This is the only part of the oven's vent that the owner sees: the plate that covers a 597 x 48 mm slot in the countertop. 4,000 a year, for a premium kitchen.

Measure from the slot's centre. The plate lies on a flange 592 mm long and 72 mm wide, whose top is 3.8 mm above the countertop. Felt fills the gap under its long sides, but not at its ends. Below its middle ends a flue duct, 206 x 29 mm, which needs 2,000 mm² of outlet. Fresh air for cooling goes down through two openings, each 100 x 24 mm, centred 200 mm to the left and right. The two streams must not share an opening.

Screws of 3.5 mm hold it at ±111.2 mm, 12 mm in front of and behind the middle line, and at ±288 mm on that line.

The steel may reach 115 °C. Water spilled on the countertop should not run straight in, cloths must not catch, and a pan may get pushed across it.

Plain slots would let spills straight through, so I use louvres, whose roofs cover their openings. Water spilled on the plate itself can still run in at their mouths, which have no sills. The plate is 430 stainless steel, 0.8 mm, punched and louvred on the turret and brushed until its edges are blunt.

It measures 610 x 74 mm. That hides the flange and reaches 6.5 mm past each end of the slot. But both ends hang 3.8 mm above the countertop, and the flange stops 2.5 mm short of each end of the slot, so under bare steel spills would run into it. Each end therefore has a strip of closed-cell silicone foam stuck to its underside after brushing, 74 mm long, 9 mm wide and 5 mm thick, which fills the plate's overhang beyond the flange. The end screws squeeze it to 3.8 mm, and 6.5 mm of its width lies on the countertop.

There are twelve louvres, 100 mm long, 8 mm wide and only 5 mm high, with sloped ends so that cloths and pans slide over sideways. A push from the front still meets the open mouths, so their edges must be blunt. Six lie over the duct, in two groups of three. Each has a mouth of about 395 mm², but behind it the way narrows to 3.56 mm between sheet and roof, or about 340 mm². So the gas gets 2,040 mm², only 2% more than it needs. Three more lie over each fresh-air opening. The plain sheet between the groups keeps the streams apart. All the mouths face the front.

Six clearance holes of 3.9 mm match the screws: four beside the duct, where heat would lift the plate, and one at each end.

The part in FreeCAD (millimetres):

```python
"""Grille."""

import FreeCAD as App
import Part
from FreeCAD import Vector

SIDES = (-1, 1)
THIN = 0.6
SHEET = 0.8
CLEAR = 3.9
FRONT = 305
FLUE_X = 100
FLUE_SEAL = 2
SLEEVE_X = FLUE_X + FLUE_SEAL + 2 * THIN
VENT_HALF = 296
VENT_RIM = 36
PARTITION_HOLES = [(8, y) for y in (-12, 0, 12)]
GRILLE_SCREWS = [(s * (x + u * way), y) for s in SIDES for x, way, holes in ((SLEEVE_X, 1, PARTITION_HOLES[::2]), (VENT_HALF, -1, PARTITION_HOLES[1:2])) for u, y in holes]
INTAKE_X, LOUVRE_L, LOUVRE_W, LOUVRE_H = 200, 100, 8, 5
LOUVRES = [(s * x, y) for s in SIDES for x in (LOUVRE_L / 2 + 1.5, INTAKE_X) for y in (-10, 0, 10)]


def raise_form(sheet, form, t):
    """Presses a form out of the sheet: its underside is the same shape, t further back."""
    return sheet.fuse(form.translated(Vector(0, 0, t))).cut(form)


def prism(points, direction):
    """Extrudes the closed outline through the points."""
    return Part.Face(Part.makePolygon(points + points[:1])).extrude(direction)


w, half = LOUVRE_W / 2, LOUVRE_L / 2
louvre = prism(
    [Vector(-half, y, z) for y, z in ((-w, 0), (w, 0), (-w, LOUVRE_H))],
    Vector(LOUVRE_L, 0, 0),
).common(
    prism(
        [Vector(x, -w, z) for x, z in ((-half, 0), (half, 0), (half - LOUVRE_H, LOUVRE_H), (LOUVRE_H - half, LOUVRE_H))],
        Vector(0, LOUVRE_W, 0),
    )
)
louvres = Part.makeCompound([louvre.translated(Vector(x, y, 0)) for x, y in LOUVRES])

# The steel alone: a foam strip, 74 x 9 x 5, is stuck under each end to keep spills out of the slot
grille = Part.makeBox(2 * FRONT, 2 * VENT_RIM + 2, SHEET, Vector(-FRONT, -VENT_RIM - 1, 0))
grille = raise_form(grille, louvres, SHEET)
grille = grille.cut([Part.makeCylinder(CLEAR / 2, SHEET, Vector(x, y, 0)) for x, y in GRILLE_SCREWS])

result = grille.removeSplitter()
Part.show(result)
```
